This winch spool winds both strands of a looped 0.6 mm line, which pull together with up to 84 N; 900 a year are needed. Measured out from the motor plate along the shaft, an 18 mm coupling with a ring of pockets 7 mm off the axis ends at 11.5 mm; a 24 mm bore runs to 19 mm; a 6 mm bush lies from 22 to 38 mm; and an angle sensor at 45 mm reads a 4 x 1.5 mm magnet. The line leaves 14.6 mm out and 11.3 mm off the axis, with up to 66 mm of travel in less than one turn; a stop groove 9.2 mm off the axis lies from 19 to 23 mm; and of two coil springs behind, one presses the spool onto the coupling, and one, with a 0.7 mm tang 7 mm off the axis, turns it to wind in slack line. To free the line, a rod 10.5 mm off the axis rises from 7.1 to 9 mm and must lift the spool out of the pockets.

Nearly every surface is round, so I turn it from 6061 bar and hard anodise it for the sliding journal and skirt.

The drum is 22 mm across, which puts the line's middle at 11.3 mm; 66 mm of travel is then 334°, under one turn. Its 2.4 mm width takes four strands side by side. The flanges are 23.6 mm across, so the 0.2 mm gap in the bore keeps the line on.

A skirt reaches over the coupling to 7.4 mm. The rod, rising to 9 mm, lifts it by 1.6 mm and frees the two pressed-in drive pins, which reach 1.2 mm into the pockets. The shoulder leaves 1.8 mm of slide before it meets the bush.

The journal is turned to 5.94 mm to leave room for the coating. It carries a clip groove and ends in the magnet's seat. Jig-drilled holes take the drive pins, stop pin and tang. The three pin holes are reamed to 1.98 mm and plugged for the anodising, since a 0.05 mm coating would close them to about 1.93 mm, too tight for 2 mm pins. The magnet's 4.05 mm seat is plugged too, or it would close to 4 mm and leave the magnet no room for glue. A pocket in the back hides the line's knots.

The model, in CadQuery:

```python
"""Spool."""

import cadquery as cq

LEAD_IN = 0.3
DOG_FACE = 11.5
BLOCK_T = 38
BUSH_BORE = 6
BUSH_L = 16
SPOOL_START, SPOOL_D, SPOOL_BACK, SPOOL_END, SKIRT_BORE = 7.4, 23.6, 17, BLOCK_T + 3.2, 18.5  # a spool's skirt reaches over its dog to the release rod
DRUM_D, DRUM_Z, DRUM_W = 22, 14.6, 2.4  # the line's whole travel is less than a turn, so each angle read is one length of line
SPOOL_LIFT, SHOULDER_D, JOURNAL_D = 1.8, 10, BUSH_BORE - 0.06  # it slides so far in its bush; the journal leaves room for hard anodising
JOURNAL_Z = BLOCK_T - BUSH_L - SPOOL_LIFT
CLIP_GROOVE = 4
CLIP_W = 0.8
CLIP_Z = BLOCK_T + 0.2
PIN_SEAT = 1.98
PIN_AT = 7
STOP_PIN_AT = 9.2
STOP_PIN_DEEP = 4
STOP_PIN_ANGLE = 270
KNOT_D, KNOT_AT, KNOT_DEEP, LINE_HOLE = 3.5, 7.5, 4, 1.5  # both ends of a line are knotted in a hole in the spool's back
MAGNET_H = 1.5
MAGNET_SEAT = 4.05
TAKE_UP_TURNS = 15.375
TANG_AT = 7
TANG_HOLE = 1.2
TANG_ANGLE = 180
SPOOL_TANG = TANG_ANGLE + 360 * TAKE_UP_TURNS


def turned(outline):
    """A round piece from its outline of radius, z."""
    return cq.Workplane("XZ").polyline(outline).close().revolve(360, (0, 0, 0), (0, 1, 0))


def blind_hole(d, depth):
    return turned([(0, 0), (d / 2, 0), (d / 2, -depth), (0, -depth - 0.3 * d)])


rim, skirt, drum, shoulder, journal, groove, magnet = (d / 2 for d in (SPOOL_D, SKIRT_BORE, DRUM_D, SHOULDER_D, JOURNAL_D, CLIP_GROOVE, MAGNET_SEAT))
near, far = DRUM_Z - DRUM_W / 2, DRUM_Z + DRUM_W / 2
spool = turned([(0, DOG_FACE), (skirt, DOG_FACE), (skirt, SPOOL_START), (rim - LEAD_IN, SPOOL_START), (rim, SPOOL_START + LEAD_IN), (rim, near), (drum, near), (drum, far), (rim, far),
                (rim, SPOOL_BACK - LEAD_IN), (rim - LEAD_IN, SPOOL_BACK), (shoulder, SPOOL_BACK), (shoulder, JOURNAL_Z - LEAD_IN), (shoulder - LEAD_IN, JOURNAL_Z), (journal, JOURNAL_Z),
                (journal, CLIP_Z), (groove, CLIP_Z), (groove, CLIP_Z + CLIP_W), (journal, CLIP_Z + CLIP_W), (journal, SPOOL_END - LEAD_IN), (journal - LEAD_IN, SPOOL_END),
                (magnet, SPOOL_END), (magnet, SPOOL_END - MAGNET_H), (0, SPOOL_END - MAGNET_H)])

pin_holes = cq.Workplane("XY").pushPoints([(PIN_AT, 0), (-PIN_AT, 0)]).circle(PIN_SEAT / 2).extrude(SPOOL_BACK)
tang_hole = cq.Workplane("XY").center(TANG_AT, 0).circle(TANG_HOLE / 2).extrude(SPOOL_BACK).rotate((0, 0, 0), (0, 0, 1), SPOOL_TANG)
stop_pin_hole = blind_hole(PIN_SEAT, STOP_PIN_DEEP + 0.5).translate((STOP_PIN_AT, 0, SPOOL_BACK)).rotate((0, 0, 0), (0, 0, 1), STOP_PIN_ANGLE)
knot_hole = blind_hole(KNOT_D, KNOT_DEEP).translate((0, KNOT_AT, SPOOL_BACK))
line_hole = cq.Workplane("XZ", origin=(0, KNOT_AT, DRUM_Z)).circle(LINE_HOLE / 2).extrude(-DRUM_D)

result = spool.cut(pin_holes).cut(tang_hole).cut(stop_pin_hole).cut(knot_hole).cut(line_hole)
```
